Brackets for the shelves of a CO2 incubator hang on eight supports on the chamber's side walls, of 1.5 mm 304L, 55 and 555 mm above a floor that meets the walls in 35 mm radii. A bracket is a channel of 1.2 mm sheet, 43.6 mm wide inside, whose web lies 20.8 to 22 mm from the wall and has 9 mm entry holes, 7 mm to one side of its middle, leading into 5.4 mm slots; users lift it off by hand, and shelves pass 28.5 mm from the wall. With three loaded shelves at rest and one drawn out, a front bracket carries 3 x 30 + 65 = 155 N, which may all fall on one support, in humid air at 37 °C and dry heat at 145 °C; 8,000 are needed a year.

A thin wall has to take a load that hangs about 21 mm away from it. At worst that is 155 N x 21.4 mm = 3.3 N m, so the stud has a foot 27 mm across and 3 mm thick. The pull per millimetre of weld falls with the square of the diameter, to (10/27)² = 0.14 of what the 10 mm shank would give alone. The lower studs' feet end 41.5 mm above the floor, clear of the rounded corner. The bracket goes on and off 7 mm to one side, where its flange passes 43.6/2 - 7 - 27/2 = 1.3 mm from the foot, so the weld round the foot may stand out 1 mm at most. That is enough: the load pulls on it with 3,317 / 573 mm² = 5.8 N/mm, or 8 MPa in a 0.7 mm throat.

The shank bends most where it meets the foot: 155 x 18.4 / 98 mm³ = 29 MPa, which is low for 304L.

The bracket hangs on a 5 mm neck, 1.6 mm long, which leaves its 1.2 mm sheet 0.2 mm free on each face. The 8 mm head passes the 9 mm hole but not the 5.4 mm slot, and ends 24.2 mm from the wall, short of the shelves.

All these steps are round, so the stud is turned in one piece. The steel matches the wall for welding.

The model, in build123d:

```python
"""Shelf stud."""

from build123d import *

THIN = 1.2
STUD_FOOT = 27
STUD_FOOT_T = 3
BRACKET_D = 22
UP = (0, 0, 0)
STAND = (Align.CENTER, Align.CENTER, Align.MIN)


def at(x, y, z, turn=UP):
    return Location((x, y, z), turn)


def along(places, z, turn=UP):
    return [place * at(0, 0, z, turn) for place in places]


def rod(d, z0, z1, places=(Location(),), mode=Mode.ADD):
    with Locations(*along(places, z0)):
        Cylinder(d / 2, z1 - z0, align=STAND, mode=mode)


with BuildPart() as stud:
    rod(STUD_FOOT, 0, STUD_FOOT_T)
    rod(10, 0, BRACKET_D - THIN - 0.2)
    rod(5, 0, BRACKET_D + 0.2)
    rod(8, BRACKET_D + 0.2, BRACKET_D + 2.2)
    chamfer(stud.edges().sort_by(Axis.Z)[-1], 0.5)

result = stud.part
```
